- Links two servos at a small robot's shoulder: one in the chest swings the arm forward, one in the arm lifts it sideways.
- Datum: where both axes cross; x outward, y back, z up, mm.
- Chest servo's horn: 20 disc, face at x −20; 10 hub and four 3.6 bosses on a 16 circle reach x −19, tapped M2. The chest's wall is at x −20.5; the fork turns ±150° beside it.
- Arm servo: axis along y. Discs of the same form at both ends, faces at y ±24, hubs and bosses to ±25. The front one drives, the rear one idles. The case, y ±20, sweeps a radius of 13.5 toward the chest.
- Its lead leaves toward the chest at y 12 and bends backward to y 22, reaching x −15.5.
- Load: 0.4 N m about y with the arm level and loaded; 2.45 N m at stall.
- Quantity: 400 a year, two a robot.

The web has to fit between the servo's sweep, 13.5 mm from the axis, and the chest's wall at 20.5 mm. It runs from 14.5 to 19.7 mm, which leaves about 1 mm inside and 0.8 mm outside. Only the lead needs more, so a shallow dish, 1.2 mm deep, is cut on the idler's side, away from the driven cheek.

If the driven cheek takes a stall alone, it twists the 22.5 × 5.2 mm web: 2,450 / (0.28 × 22.5 × 5.2²) = 14 MPa. PETG bears that, printed solid and on edge, so that the layers run round web and cheeks in one loop.

Each cheek is 3.8 to 4.8 mm thick over the disc. Its pockets take the hub and three bosses, so the screws mainly clamp. The pockets open toward the tips, which flare, and the fork slides over both discs until they stop. On the chest's side a pad fits round the horn's hub and all four bosses.

CAD program (build123d, mm):

```python
"""Shoulder fork. Its web sits on the pitch horn; its cheeks hold the roll servo."""

import math
from build123d import *

DISC_D = 20
DISC_FACE = 25
DISC_PCD = 16
DISC_BOSS_D = 3.6
DISC_BOSS_H = 1
HUB_D = 10
HUB_POCKET_D = 8.2
M2_CLEAR = 2.4
M2_SINK = 4.4
FIT = 0.2
EDGE = 0.8
LEAD_IN = 0.7
FORK, FORK_OUT = DISC_FACE + FIT, 29  # cheeks on its horn and idler
LAND, LAND_PAST = FORK - DISC_BOSS_H, 1.5  # the step inside a cheek bears on the disc's face, from the web to just past the axis
KEY_W = DISC_BOSS_D + 0.2  # pockets in the step take the disc's bosses as keys, and its hub as a pilot
CHEEK_R, ACCESS_D, NECK_BLEND, FORK_BLEND = 15, HUB_D + 2 * FIT, 14, 2
SHOULDER_W, SHOULDER_WEB, SHOULDER_WEB_T, SHOULDER_CHAMFER = 22.5, 19, 4.5, 2.2
SHOULDER_BACK = 0.7  # round the horn the web is so much thicker, toward the chest
LEAD_HOLLOW = (11, 22, 1.2)  # the roll servo's lead bends in a dish that takes half the web's width: from, to, depth
X, Y, Z = Vector(1, 0, 0), Vector(0, 1, 0), Vector(0, 0, 1)
LOW = (Align.CENTER, Align.CENTER, Align.MIN)
HIGH = (Align.CENTER, Align.CENTER, Align.MAX)


def seat(origin, horn, tail):
    """Where a servo lies in a link: a point of its axis, the side of its horn, the way of its tail (or of a fork's web)."""
    return Plane(origin, x_dir=tail, z_dir=horn).location


def disc_screws(at, face=FORK_OUT, sides=(1, -1), angles=(0, 90, 270)):
    return [at * Rot(90 - 90 * s, 0, 0) * Rot(0, 0, a) * Pos(DISC_PCD / 2, 0, face) for s in sides for a in angles]


def sunk_hole():
    """Countersunk M2 clearance hole through one cheek."""
    with BuildPart() as hole:
        with BuildSketch(Plane.XZ):
            Polygon((0, 2), (0, -4.6), (M2_CLEAR / 2, -4.6), (M2_CLEAR / 2, (M2_CLEAR - M2_SINK) / 2), (M2_SINK / 2, 0), (M2_SINK / 2, 2), align=None)
        revolve(axis=Axis.Z)
    return hole.part


SUNK_HOLE = sunk_hole()


def block(x0, x1, y0, y1, z0, z1):
    return Solid.make_box(abs(x1 - x0), abs(y1 - y0), abs(z1 - z0), Plane((min(x0, x1), min(y0, y1), min(z0, z1))))


def corners(sketch, *points):
    """The vertices of a sketch that lie nearest to these points."""
    return [min(sketch.vertices(), key=lambda v: math.dist((v.X, v.Y), p)) for p in points]


def faces_at(part, axis, value):
    return [f for f in part.faces().filter_by(axis) if abs(abs(f.center().dot(axis.direction)) - value) < 0.01]


def disc_way(at, play=0):
    """The room that horn and idler need to slide into a fork, toward its web at +x, until hub and bosses stop in their pockets."""
    floor = FORK + play
    with BuildPart() as room:
        with BuildSketch(Plane.XZ):
            mouth = -2 * CHEEK_R
            Polygon((mouth, -floor), (-LAND_PAST, -floor), (LEAD_IN - LAND_PAST, -LAND - play), (LEAD_IN - LAND_PAST, LAND + play), (-LAND_PAST, floor), (mouth, floor), align=None)
        extrude(amount=CHEEK_R + 1, both=True)
        with BuildSketch():
            for x, y, width in ((0, 0, ACCESS_D), (DISC_PCD / 2, 0, KEY_W), (0, DISC_PCD / 2, KEY_W), (0, -DISC_PCD / 2, KEY_W)):
                SlotCenterPoint((-DISC_PCD / 2, y), (x, y), width)
        extrude(amount=floor, both=True)
    return at * room.part


def cheek_mouths(at, radius, play=0):
    """The lead-in round the inner edges of a fork's tips."""
    floor = FORK + play
    with BuildPart() as mouths:
        with BuildSketch(Plane.YZ):
            Polygon((radius - LEAD_IN, -floor), (radius + LEAD_IN, -floor - 2 * LEAD_IN), (radius + LEAD_IN, floor + 2 * LEAD_IN), (radius - LEAD_IN, floor), align=None)
        revolve(axis=Axis.Z)
        add(block(-LAND_PAST - LEAD_IN, 2 * radius, -2 * radius, 2 * radius, -2 * floor, 2 * floor), mode=Mode.SUBTRACT)
    return at * mouths.part


def horn_pad(at):
    """For a piece that goes on along the axis: a pad that bears on the horn's face, round its hub and bosses."""
    with BuildPart() as pad:
        with BuildSketch(Plane.XY.offset(DISC_FACE - DISC_BOSS_H)):
            Circle(DISC_D / 2 + 0.5)
            Circle(ACCESS_D / 2, mode=Mode.SUBTRACT)
            with PolarLocations(0, 4):
                SlotCenterPoint((DISC_PCD, 0), (DISC_PCD / 2, 0), KEY_W, mode=Mode.SUBTRACT)
        extrude(amount=DISC_BOSS_H)
        chamfer([e for f in pad.faces().group_by(Axis.Z)[0] for e in f.edges().filter_by(GeomType.CIRCLE) if abs(e.radius - ACCESS_D / 2) < 0.01], 0.3)
    return at * pad.part


SHOULDER_FORK = seat((0, 0, 0), -Y, -X)
SHOULDER_HORN = seat((-SHOULDER_WEB - DISC_FACE, 0, 0), X, -Z)
ALL_FOUR = (0, 90, 180, 270)

inner, outer = SHOULDER_WEB - SHOULDER_WEB_T, SHOULDER_WEB + SHOULDER_BACK
with BuildPart() as fork:
    with BuildSketch(Plane.XZ) as face:
        Rectangle(outer, SHOULDER_W, align=(Align.MAX, Align.CENTER))
        Circle(CHEEK_R)
        fillet(corners(face, (-CHEEK_R * 0.7, SHOULDER_W / 2), (-CHEEK_R * 0.7, -SHOULDER_W / 2)), NECK_BLEND)
    extrude(amount=FORK_OUT, both=True)
    fillet([e for f in faces_at(fork, Axis.Y, FORK_OUT) for e in f.edges().filter_by(GeomType.CIRCLE)], EDGE)
    with BuildSketch() as plan:
        with Locations((-outer, 0)):
            Rectangle(outer + CHEEK_R + 1, 2 * FORK_OUT, align=(Align.MIN, Align.CENTER))
        chamfer(plan.vertices().group_by(Axis.X)[0], SHOULDER_CHAMFER)
        with Locations((-inner, 0)):
            RectangleRounded(3 * CHEEK_R, 2 * LAND, FORK_BLEND, align=(Align.MIN, Align.CENTER), mode=Mode.SUBTRACT)
    extrude(amount=CHEEK_R + 1, both=True, mode=Mode.INTERSECT)
    with BuildSketch() as hollow:
        with Locations((0, LEAD_HOLLOW[0])):
            Rectangle(inner + LEAD_HOLLOW[2], LEAD_HOLLOW[1] - LEAD_HOLLOW[0], align=(Align.MIN, Align.MIN))
        fillet(hollow.vertices().group_by(Axis.X)[-1], 3)
    revolve(axis=Axis.Y, mode=Mode.SUBTRACT)
    Cylinder(ACCESS_D / 2, 2 * FORK_OUT, rotation=(90, 0, 0), mode=Mode.SUBTRACT)
    add([disc_way(SHOULDER_FORK), cheek_mouths(SHOULDER_FORK, CHEEK_R)], mode=Mode.SUBTRACT)
    with Locations(SHOULDER_HORN * Pos(0, 0, DISC_FACE)):
        Cylinder(HUB_POCKET_D / 2, SHOULDER_WEB_T, align=LOW, mode=Mode.SUBTRACT)
        Cylinder(DISC_D / 2, DISC_BOSS_H, align=HIGH, mode=Mode.SUBTRACT)
    with Locations(*disc_screws(SHOULDER_FORK), *disc_screws(SHOULDER_HORN, DISC_FACE + SHOULDER_WEB_T, (1,), ALL_FOUR)):
        add(SUNK_HOLE, mode=Mode.SUBTRACT)
    add(horn_pad(SHOULDER_HORN))

result = fork.part
```
